- What it does: forms the top of a lifting eye, ties the eye's two cheeks to the frame and guides the crane hook.
- Datum: the axis of a horizontal 63.5 mm steel tube; y runs back from it, z up, x along it from the eye's middle.
- Cheeks: two upright 5 mm plates, from x = 14 to 19 on each side. Their top edges are level with the tube's crown, z = 31.75, and end at y = 106. They fit round the tube's lower half, from its back to its front, and are welded to it.
- Hook pin: 16 mm across, along x, at y = 82, z = 13.
- The hook, up to 20 mm thick, comes down from above and goes under the pin.
- Load: 3,200 N upward on the pin, with 1.5 times that as proof.
- 1,000 a year, for outdoor use.

The pin is 82 mm behind the tube, so the pull tries to tip the eye upward: 3,200 x 82 = 262 Nm. The plate joins the cheeks along their top edges and ties them to the tube's crown.

It is a flat 5 mm mild steel blank, laser cut, welded and powder coated. The front edge lies on the crown and is 102 mm wide, for a long weld. The plate narrows to 70 mm at y = 110, just past the ends of the cheeks.

A 24 mm slot gives the 20 mm hook 2 mm on each side. It starts at y = 42, which leaves 32 mm in front of the pin on the middle line. Its front end is round, so a square-edged hook 20 mm thick has 26.6 mm there. It is open at the back. The slot's edges stand 2 mm inside the cheeks, so the plate covers their top edges. The corners at the open end are rounded to 5 mm.

The model, in OpenSCAD:

```openscad
/*
Eye plate. z = 0 is its underside, on the tube's crown, 31.75 above the tube's axis; x and y are the brief's.
*/

$fn = 96;

EYE_T = 5;
EYE_W = 102;
EYE_TIP_W = 58;
EYE_REACH = 110;
EYE_SLOT = 24;
EYE_SLOT_FROM = 42;
EYE_FILLET = 5;

function both_sides(half) =
    concat(half, [for (i = [len(half) - 1 : -1 : 0]) [-half[i][0], half[i][1]]]);

// The plate runs on below y = 0 by foot, its sides in line.
module blank(foot) {
    tip = EYE_TIP_W / 2 + 6;
    flare = (EYE_W / 2 - tip) / EYE_REACH;
    polygon(both_sides([[EYE_W / 2 + foot * flare, -foot], [tip, EYE_REACH]]));
}

module slot() {
    hull()
        for (y = [EYE_SLOT_FROM + EYE_SLOT / 2, 2 * EYE_REACH - EYE_SLOT_FROM - EYE_SLOT / 2])
            translate([0, y])
                circle(d = EYE_SLOT);
}

linear_extrude(EYE_T)
    difference() {
        // rounds the four corners at the tip
        offset(r = EYE_FILLET)
            offset(delta = -EYE_FILLET)
                difference() {
                    blank(foot = 2 * EYE_FILLET);
                    slot();
                }
        // trims the foot, which leaves its corners sharp
        translate([-EYE_W, -EYE_W])
            square([2 * EYE_W, EYE_W]);
    }
```
